The upper half of a robot's voice box, made 2,000 times a year, covers a module that students speak to. Its datum is the centre of the rim, where it meets a base of 55 x 40 mm. The module's board, 50.8 x 35.8 x 1.6 mm, lies just inside the rim. Four 2.2 x 9.5 mm screws pass through shell and board at ±23 and ±15.5 mm into the base, which is 5.5 mm deep. Two microphones face the front, at ±15 mm and 5 mm up. A USB socket, 9.2 mm wide and up to 5 mm high, comes through the left wall. On the right, a wake key's face is 24.4 mm out and 5.5 up; a loose button with a 4 mm stem and a flange 6 mm across and 1 thick works it from outside, with 0.3 mm of play. A loudspeaker, 20 mm across and 4 thick, faces up.

So many openings and seats in one small cover suit moulding, and ABS stands knocks. The shell is 18 mm high, with 1.8 mm walls and 2° of draft, parted at the rim.

A ring under the roof, 2 mm deep, centres the loudspeaker beneath 37 holes of 1.4 mm. The front has five louvres and two 2.5 mm microphone holes, all formed by one slide. A second slide makes the 4.4 mm button hole. The USB notch is open at the rim and its sides lean 3°, so core and cavity can close on each other there without a third slide.

Inside the right wall a 0.3 mm recess gives the button's flange its play. The screws sit in deep wells merged with the corners. Their heads rest 4.3 mm above the rim, so 9.5 mm screws pass shell and board and enter the base by 5.2 mm, just short of its underside.

The part in CadQuery (millimetres):

```python
"""Voice box shell."""

import math

import cadquery as cq

PCB = 1.6
VOICE_L = 55
VOICE_W = 40
VOICE_H = 18
VOICE_WALL, VOICE_DRAFT, VOICE_CORNER = 1.8, 2, 3
VOICE_SCREWS = [(x, y) for y in (-15.5, 15.5) for x in (-23, 23)]
VOICE_SEAT = PCB + 2.7  # of the shell screws' heads
VOICE_BAND = (20, 2.4)
BUTTON_Z = 5.5
BUTTON_D = 4
BUTTON_PLAY = 0.2
BUTTON_FREE, BUTTON_SEAT = 0.3, (7.6, 9)  # end play of the button before it meets the key, from a recess in the shell's wall
SPEAKER_D = 20


def both_sides(points):
    return [(s * x, y) for x, y in points for s in (-1, 1)]


def rounded_rect(length, width, radius):
    return cq.Sketch().rect(length, width).vertices().fillet(radius)


def voice_outline(inset=0.0):
    return rounded_rect(VOICE_L - 2 * inset, VOICE_W - 2 * inset, max(VOICE_CORNER - inset, 1))


def voice_room():
    """The inside of the shell."""
    room = cq.Workplane("XY").placeSketch(voice_outline(VOICE_WALL)).extrude(VOICE_H - VOICE_WALL, taper=VOICE_DRAFT)
    seat = (  # seat of the button's flange
        cq.Workplane("XY")
        .center(VOICE_L / 2 - VOICE_WALL + BUTTON_FREE - VOICE_WALL / 2, 0)
        .rect(VOICE_WALL, BUTTON_SEAT[0])
        .extrude(BUTTON_SEAT[1], taper=VOICE_DRAFT)
    )
    speaker = (  # seat of the loudspeaker
        cq.Workplane("XY", origin=(0, 0, VOICE_H - VOICE_WALL))
        .circle(SPEAKER_D / 2 + 1.2)
        .circle(SPEAKER_D / 2 + 0.1)
        .extrude(-2)
    )
    room = room.union(seat).cut(speaker)
    for x, y in VOICE_SCREWS:  # screw wells, merged with the corners
        well = (
            cq.Workplane("XY", origin=(x * 1.1, y * 1.15, PCB))
            .placeSketch(rounded_rect(11, 11, 3.2))
            .extrude(VOICE_H, taper=-0.75)
        )
        room = room.cut(well)
    return room


def voice_front_openings():
    y = -VOICE_W / 2 + 3
    slots = cq.Workplane("XZ", origin=(0, y, 9.5)).rarray(1, 3, 1, 5).slot2D(13, 1.3).extrude(5)
    microphones = cq.Workplane("XZ", origin=(0, y, 0)).pushPoints(both_sides([(15, 5)])).circle(1.25).extrude(5)
    return slots.union(microphones)


def voice_side_opening():
    return (
        cq.Workplane("YZ", origin=(VOICE_L / 2 - 3, 0, BUTTON_Z))
        .circle(BUTTON_D / 2 + BUTTON_PLAY)
        .extrude(5)
    )


def voice_notch():  # for the USB plug
    top = 13 / 2 - 6.5 / math.tan(math.radians(87))
    return (
        cq.Workplane("YZ", origin=(-VOICE_L / 2, 0, 0))
        .polyline([(-13 / 2, 0), (13 / 2, 0), (top, 6.5), (-top, 6.5)])
        .close()
        .extrude(3)
    )


band = (
    cq.Workplane("XY")
    .center(0, -VOICE_W / 2 + 0.5)
    .rect(*VOICE_BAND)
    .extrude(VOICE_H, taper=VOICE_DRAFT)
)
shell = (
    cq.Workplane("XY")
    .placeSketch(voice_outline())
    .extrude(VOICE_H, taper=VOICE_DRAFT)
    .union(band)
    .cut(voice_room())
)

top = cq.Workplane("XY", origin=(0, 0, VOICE_H))
grille = [(x * 2.6, y * 2.6) for x in range(-3, 4) for y in range(-3, 4) if x * x + y * y <= 10]
grooves = both_sides([(35 / 2 + 2.4 * i, 0) for i in (-1.5, -0.5, 0.5, 1.5)])
heads = (
    cq.Workplane("XY", origin=(0, 0, VOICE_SEAT))
    .pushPoints(VOICE_SCREWS)
    .eachpoint(cq.Solid.makeCone(2.15, 2.3, VOICE_H - VOICE_SEAT))
)
shell = (
    shell.cut(top.circle(11).extrude(-0.6))
    .cut(top.pushPoints(grille).circle(0.7).extrude(-VOICE_WALL))
    .cut(top.pushPoints(grooves).rect(1.2, 9).extrude(-0.5))
    .cut(heads)
    .cut(top.pushPoints(VOICE_SCREWS).circle(1.2).extrude(-VOICE_H))
    .cut(voice_front_openings())
    .cut(voice_side_opening())
    .cut(voice_notch())
)

result = shell
```
